- A push button on a toy robot's chest. A child's thumb presses it, with up to 30 N, to start a play mode.
- Datum: the axis of its hole, at the shoulder inside the panel that keeps the button from falling out. Heights are positive outward.
- The hole is 11.4 across at the outside and 11.55 at the shoulder. Behind the shoulder there is a 13.9 bore.
- The panel's outer surface is 7.1 above the datum on the axis, and slopes by 19°.
- Behind it sits a tact switch with a body 6 x 6, whose top is at 0.9. Its plunger ends at 2.4 and travels 0.3. The circuit board's face is at -2.6.
- The switch must not be pressed at rest, and its own spring returns the button.
- 100,000 a year.

A moulded ABS cap does this in one piece, and it drops in from behind before the switch closes the space.

A flange 13 across and 1 thick rests on the panel's shoulder. The barrel tapers from 11.1 to 10.8, so it slides freely and leaves the mould. The crown is at 8.5, 1.4 above the sloping panel on the axis, so a thumb finds it.

The cap is hollow, with side walls of about 1.1. The hollow is 8.9 across at its mouth because the switch's corners measure 8.5 and enter it. A central stem, 2.6 across at its tip, does the pressing. It ends at 2.7, which leaves 0.3 free before the plunger. Full travel is then 0.6, and the flange still clears the board by 1.0. Under 30 N the stem's tip carries 30 / 5.3 mm² = 5.7 MPa.

CAD program (FreeCAD, mm):

```python
"""Chest button."""

import FreeCAD as App
import Part
from FreeCAD import Vector


def turned(profile):
    """A body of revolution about the Z axis, from (radius, height) points."""
    points = [Vector(r, 0, h) for r, h in profile]
    face = Part.Face(Part.makePolygon(points + points[:1]))
    return face.revolve(Vector(0, 0, 0), Vector(0, 0, 1), 360)


BUTTON_D = 11
BUTTON_PLAY = 0.3

button = turned([(0, 2.4 + BUTTON_PLAY), (1.3, 2.4 + BUTTON_PLAY), (1.5, 7), (4.3, 7), (4.45, -1), (6.5, -1), (6.5, 0), (BUTTON_D / 2 + 0.05, 0), (BUTTON_D / 2 - 0.1, 7.6), (BUTTON_D / 2 - 0.7, 8.3), (0, 8.5)])

result = button
Part.show(result)
```
